- Holds a row of snap-on electrical devices inside a sealed box.
- The devices' feet fit EN 60715 top-hat rail, 35 x 7.5 x 1 mm.
- Row: ten modules of 17.8 mm and two 9 mm end clamps.
- Below it is a steel panel, 226 mm wide, with M4 threads 87.5 mm either side of the rail's middle. Screw heads are 8 mm across and 3.1 high, and must lie below the devices.
- Carries about 0.8 kg.
- Quantity: 20,000 a year.

The standard fixes the section, so what remains is the length, the holes and the way to make it. The row takes 178 + 18 = 196 mm; the rail is cut at 200 mm.

Mild steel strip is slotted flat, roll formed and cut off, then zinc plated. Roll forming suits a constant section, and piercing first keeps the slots simple.

There are eight slots, 15 x 5.3 mm, at 25 mm pitch. The outermost pair falls at ±87.5 mm, right on the panel's threads, and their length lets the rail shift sideways before it is tightened. They lie in the flat of the trough, clear of the bends. A screw head there tops out 1 + 3.1 = 4.1 mm above the panel, below the devices at 7.5 mm.

CAD program (build123d, mm):

```python
"""Rail."""

from build123d import *

RAIL_W, RAIL_H, RAIL_T, RAIL_TROUGH, RAIL_BEND, RAIL_L = 35, 7.5, 1, 27, 0.8, 200  # EN 60715 top hat
RAIL_SLOT, RAIL_PITCH, RAIL_SLOTS = (15, 5.3), 25, 8

web, lip = RAIL_TROUGH / 2, RAIL_W / 2
with BuildPart() as rail:
    with BuildSketch(Plane.YZ) as hat:
        Polygon((0, 0), (web, 0), (web, RAIL_H - RAIL_T), (lip, RAIL_H - RAIL_T), (lip, RAIL_H), (web - RAIL_T, RAIL_H), (web - RAIL_T, RAIL_T), (0, RAIL_T), align=None)
        fillet([v for v in hat.vertices() if 0 < v.X < lip and 0 < v.Y < RAIL_H], RAIL_BEND)
        fillet([hat.vertices().sort_by_distance(corner)[0] for corner in ((web, 0), (web - RAIL_T, RAIL_H))], RAIL_BEND + RAIL_T)
        mirror(about=Plane.YZ)
    extrude(amount=RAIL_L / 2, both=True)
    with BuildSketch():
        with GridLocations(RAIL_PITCH, 0, RAIL_SLOTS, 1):
            SlotOverall(*RAIL_SLOT)
    extrude(amount=RAIL_T, mode=Mode.SUBTRACT)

result = rail.part
```
